One end of each wound motor tooth needs a cap that guides 1 mm copper wire over the steel and carries a circuit board. Measured from the motor's axis and the core's end face, the tooth is 4.4 mm wide, but 3.6 mm in its last 0.7 mm; its shoe is 7.7 mm wide with its face at 31.25 mm and its back at 31.8 mm; the yoke begins at radius 40.3 mm; and teeth repeat every 20°. Liners cover the slot's walls, and the coil starts 0.5 mm off the steel. The core is 13.3 mm high, with another cap at its far end. The board lies 5.9 mm out, is 1.2 mm thick and has a 1.3 mm locating hole on the centreline at 40.4 mm. The wire's start leaves at 31.75 mm, 2.7 mm to one side, and its end at 40 mm, 5 mm to the other. A housing shoulder has 84 mm inside diameter. Copper peaks at 169 °C; 180,000 a year.

Hot copper and 180,000 pieces a year point to glass-filled PPS, injection moulded. Everything lies along the axial pull, with 0.5° of draft on tabs, flange and legs. Glass-filled PPS is brittle and cracks from a sharp root, so the loaded inside corners have a radius of 0.2 mm: where the saddle runs into flange and middle tab, at the foot of the slits between the tabs, and at the back of the end lead's slot. The other inside corners above the core, such as the pilot's foot, are drawn sharp; a note on the mould drawing gives them 0.2 mm too, or as much as the face beside them allows.

The wire bends over a round saddle of radius 2.7 mm, half the tooth's width plus 0.5 mm. Its centre lies 1 mm inside the core, so it rises only 1.7 mm. Lips 0.65 mm deep fill the tooth's steps and locate the cap. Legs of 6.45 mm run down beside the shoe and stop 0.2 mm short of mid-height, leaving room for the other cap's.

Three tabs, reaching 5.8 mm above the core and 1.9 mm thick at the root, carry the board on 0.1 mm of glue. A 1 mm pilot on the middle one reaches 0.8 mm beyond the board. The end lead is wedged in a slot of 0.96 mm, so it doesn't spring away from its hole. The start lead lies in a notch 1.1 mm wide, which holds it only sideways: the notch is open toward the motor's axis, so a comb must keep this lead over its hole while the board goes on. The rim is 83.4 mm across, flush with the tabs, since a step would put a sharp corner at their outer root; it clears the shoulder by 0.3 mm.

CAD program (CadQuery, mm):

```python
"""Terminal insulator, drawn tabs up: Z is the motor's axis, z = 0 the core's end face, and the tooth lies along +X. Its tabs carry the board, one with a pilot and one with a slot for the end lead."""

import cadquery as cq
from math import asin, cos, degrees, radians, sin, sqrt, tan

TEETH = 18
TOOTH_ANGLE = 360 / TEETH
STATOR_D = 85  # the core's outside, which sits in the housing's seat
SHEET = 0.35
SHEETS = 38
STACK = SHEETS * SHEET
SHOE_W = 7.7
TOOTH_W = 4.4
NARROW_SHEETS, TOOTH_STEP = 2, 0.4  # at each end the tooth steps in, so that its edges stay clear of the wire
YOKE_D = STATOR_D - TOOTH_W  # each way round, the yoke carries half a tooth's flux
SHOE_X = 31.8  # the shoe's back
PUNCH_R = 0.2
LINER, LINER_PLAY = 0.5, 0.05  # from steel to wire, and from steel to insulator
DRAFT = 0.5
SIDE_GAP, MIDDLE_GAP = 0.1, 0.2  # to the seam between teeth, and to the middle of the stack
FLANGE_D, FLANGE_H, FLANGE_R = 62.8, 4.3, 5.7  # stays behind the tooth's face
RIM_D, RIM_H = 83.4, 1  # flush with the tabs, to leave no sharp step at their root; stays 0.3 inside a step of 0.5 in the seat
CROWN_D, CROWN_H, TAB_T = 83.4, 5.8, 1
TABS, SLIT, EDGE_R = 3, 1.1, 0.25
# Loaded inside corners are round, and bite into drafted walls. Those drawn sharp get R 0.2 by a note on the mould drawing
ROOT_R, ROOT_BITE = 0.2, 0.02
SLIT_FLOOR = 1.4  # above the saddle's flare beside the middle tab
NOTCH_Y, NOTCH_W, NOTCH_FLOOR = 2.7, 1.1, 1.8
RAMP_DEPTH, RAMP_W = 0.65, 1.7  # leads the wire from the notch into the first layer
SADDLE_R = TOOTH_W / 2 + LINER
SADDLE_DROP = 1  # the centre of saddle and coil heads lies this far inside the stack
WINDOW_X, WINDOW_D = SHOE_X + LINER, YOKE_D - 2 * LINER
LEAD_SLOT = 0.96  # wedges the wire
PILOT_AT, PILOT_D, PILOT_OUT = 40.4, 1, 0.8  # enters the board ahead of the wires
POINT = 0.3  # lead-in on pilots and wire ends
WIRE_D, WIRE_PITCH = 1.0, 1.03  # 0.95 of copper under grade 1 enamel
LAYERS = (7, 6, 7)  # turns
NEST = WIRE_PITCH * sin(radians(60))
LEAD_JOG, LEAD_R = 1.05, 2  # the leads step aside into flange and crown
START_RUN, END_RUN = (-0.5, 3.2), (0.3, 3.3)  # between these heights over the stack's end
BOARD_T = 1.2
GLUE_LINE = 0.1  # between board and tabs


def polar(r, angle):
    return r * cos(radians(angle)), r * sin(radians(angle))


def sector(inner_d, outer_d, angle, gap=0.0):
    """A piece of a ring about +X, angle wide, less gap along both its sides."""
    inner_r, outer_r = inner_d / 2, outer_d / 2
    xi, yi = polar(inner_r, angle / 2 - degrees(asin(gap / inner_r)))
    xo, yo = polar(outer_r, angle / 2 - degrees(asin(gap / outer_r)))
    return (
        cq.Workplane()
        .moveTo(xi, yi)
        .threePointArc((inner_r, 0), (xi, -yi))
        .lineTo(xo, -yo)
        .threePointArc((outer_r, 0), (xo, yo))
        .close()
    )


def tabs():
    """The crown of tabs at its full thickness, parted by slits with round roots."""
    height = CROWN_H - RIM_H
    draft = height * tan(radians(DRAFT))
    ring = (
        cq.Workplane("YZ")
        .polyline([
            (WINDOW_D / 2, RIM_H),
            (CROWN_D / 2, RIM_H),
            (CROWN_D / 2 - draft, CROWN_H),
            (WINDOW_D / 2 + draft, CROWN_H),
        ])
        .close()
        .revolve(360, (0, 0), (0, 1))
    )
    apex = SLIT / 2 / sin(radians(TOOTH_ANGLE / 2))
    x, y = polar(CROWN_D, TOOTH_ANGLE / 2)
    wedge = (
        cq.Workplane(origin=(0, 0, RIM_H))
        .polyline([(apex, 0), (apex + x, -y), (apex + x, y)])
        .close()
        .extrude(height, taper=DRAFT)
    )
    crown = ring.intersect(wedge)
    top = SLIT / 2 + CROWN_H * sin(radians(DRAFT))
    slit = (
        cq.Workplane("YZ", origin=(0, 0, SLIT_FLOOR))
        .polyline([(-SLIT / 2, 0), (SLIT / 2, 0), (top, CROWN_H), (-top, CROWN_H)])
        .close()
        .extrude(STATOR_D / 2)
        .faces("<Z")
        .edges("|X")
        .fillet(ROOT_R)
    )
    for k in range(1, TABS):
        angle = (k / TABS - 0.5) * TOOTH_ANGLE
        crown = crown.cut(slit.rotate((0, 0, 0), (0, 0, 1), angle))
    return crown.faces(">Z").edges("%LINE").fillet(EDGE_R)


def make_insulator():
    """An end of the bobbin."""
    # Corners of the inner flange, at its face and at the window
    flange_r = FLANGE_D / 2
    face_x, face_y = polar(flange_r, TOOTH_ANGLE / 2 - degrees(asin(SIDE_GAP / flange_r)))
    window_y = WINDOW_X * tan(radians(TOOTH_ANGLE / 2)) - SIDE_GAP / cos(radians(TOOTH_ANGLE / 2))

    def flange():
        return (
            cq.Workplane()
            .moveTo(face_x, face_y)
            .threePointArc((flange_r, 0), (face_x, -face_y))
            .lineTo(WINDOW_X, -window_y)
            .lineTo(WINDOW_X, window_y)
            .close()
        )

    # Round saddle over the tooth, flared into flange and tab. Its profile lies below the axis, where the seam is cut away
    start, end = WINDOW_X - ROOT_BITE, WINDOW_D / 2 + ROOT_BITE
    bottom = -SADDLE_DROP - SADDLE_R
    saddle = (
        cq.Workplane("XZ")
        .moveTo(WINDOW_X - ROOT_R / 2, -SADDLE_DROP)
        .lineTo(WINDOW_X - ROOT_R / 2, bottom - ROOT_R)
        .lineTo(start, bottom - ROOT_R)
        .radiusArc((start + ROOT_R, bottom), ROOT_R)
        .lineTo(end - ROOT_R, bottom)
        .radiusArc((end, bottom - ROOT_R), ROOT_R)
        .lineTo(WINDOW_D / 2 + ROOT_R / 2, bottom - ROOT_R)
        .lineTo(WINDOW_D / 2 + ROOT_R / 2, -SADDLE_DROP)
        .close()
        .revolve(360, (0, -SADDLE_DROP), (1, -SADDLE_DROP))
        .intersect(cq.Workplane().box(STATOR_D / 2, STATOR_D, SADDLE_R, centered=(False, True, False)))
    )

    # Rim on the yoke, cut back at its ends, where the gate's stub is out of the seat's way
    rim = (
        sector(WINDOW_D, CROWN_D - 2 * TAB_T, TOOTH_ANGLE, SIDE_GAP)
        .extrude(RIM_H)
        .union(sector(CROWN_D - 2 * TAB_T, RIM_D, TOOTH_ANGLE, SLIT / 2).extrude(RIM_H))
        .union(flange().extrude(RIM_H))
    )

    # Lips that fill the tooth's steps behind the liners, and locate the piece
    lip_h = NARROW_SHEETS * SHEET - LINER_PLAY
    lip_y = TOOTH_W / 2 - TOOTH_STEP + LINER_PLAY
    lips = (
        cq.Workplane()
        .box(STATOR_D / 2, (TOOTH_W - LINER_PLAY) / 2 - lip_y, lip_h, centered=False)
        .translate((SHOE_X + LINER_PLAY, lip_y, -lip_h))
        .intersect(cq.Workplane().circle(YOKE_D / 2 - LINER_PLAY).extrude(-lip_h))
        .faces("<Y")
        .edges("|Z")
        .fillet(PUNCH_R)
        .mirror("XZ", union=True)
    )

    # Legs beside the shoe's tips
    leg_y = SHOE_W / 2 + LINER_PLAY
    legs = (
        cq.Workplane()
        .moveTo(face_x, face_y)
        .radiusArc((sqrt(flange_r**2 - leg_y**2), leg_y), flange_r)
        .lineTo(WINDOW_X, leg_y)
        .lineTo(WINDOW_X, window_y)
        .close()
        .extrude(MIDDLE_GAP - STACK / 2, taper=DRAFT)
        .mirror("XZ", union=True)
    )

    # Arched inner flange
    arch = (
        flange()
        .extrude(FLANGE_H, taper=DRAFT)
        .translate((0, 0, RIM_H))
        .intersect(cq.Workplane("YZ").center(0, FLANGE_H - FLANGE_R).circle(FLANGE_R).extrude(STATOR_D / 2))
    )

    # Notch and ramp for the start lead
    notch = (
        cq.Workplane()
        .box(WINDOW_X, NOTCH_W, FLANGE_H, centered=(False, True, False))
        .edges("|X")
        .fillet(EDGE_R)
        .translate((0, -NOTCH_Y, NOTCH_FLOOR))
    )
    back = WINDOW_X - RAMP_DEPTH
    flare = WINDOW_X + ROOT_R  # the saddle's flare ends at the ramp
    ramp = (
        cq.Workplane("XZ", origin=(0, NOTCH_W / 2 - NOTCH_Y, 0))
        .polyline([
            (WINDOW_X, START_RUN[0]),
            (WINDOW_X, 0),
            (flare, 0),
            (flare, FLANGE_H),
            (back, FLANGE_H),
            (back, NOTCH_FLOOR),
        ])
        .close()
        .extrude(RAMP_W)
    )
    return rim.union(saddle).union(lips).union(legs).union(arch).cut(notch).cut(ramp)


def leg(layer, place, side):
    """Where a wire lies in the slot on that side of its tooth."""
    return cq.Vector(WINDOW_X + WIRE_D / 2 + place * WIRE_PITCH, side * (SADDLE_R + WIRE_D / 2 + layer * NEST))


TURNS = [(layer, count - 0.5 - k if layer % 2 else k) for layer, count in enumerate(LAYERS) for k in range(count)]
END_LEAD = leg(*TURNS[-1], -1) + cq.Vector(LEAD_JOG, 0)

# The wedged wire spreads its slot, so the slot's back has round corners
back = END_LEAD.x + WIRE_D / 2
mouth = back - 2 * LEAD_JOG
lead_slot = (
    cq.Workplane("XZ")
    .workplane(offset=END_LEAD.y)
    .polyline([
        (mouth, 0),
        (back - LEAD_JOG, 0),
        (back, END_RUN[1] - LEAD_R / 4),
        (back, CROWN_H),
        (mouth, CROWN_H),
    ])
    .close()
    .extrude(LEAD_SLOT / 2, both=True)
    .edges("not |Y")
    .sort(lambda e: e.Center().x)[-4:]
    .fillet(ROOT_R)
)

pilot = (
    cq.Workplane(origin=(PILOT_AT, 0, CROWN_H))
    .circle(PILOT_D / 2)
    .extrude(GLUE_LINE + BOARD_T + PILOT_OUT)
    .faces(">Z")
    .edges()
    .chamfer(POINT)
)

result = make_insulator().union(tabs()).cut(lead_slot).union(pilot)
```
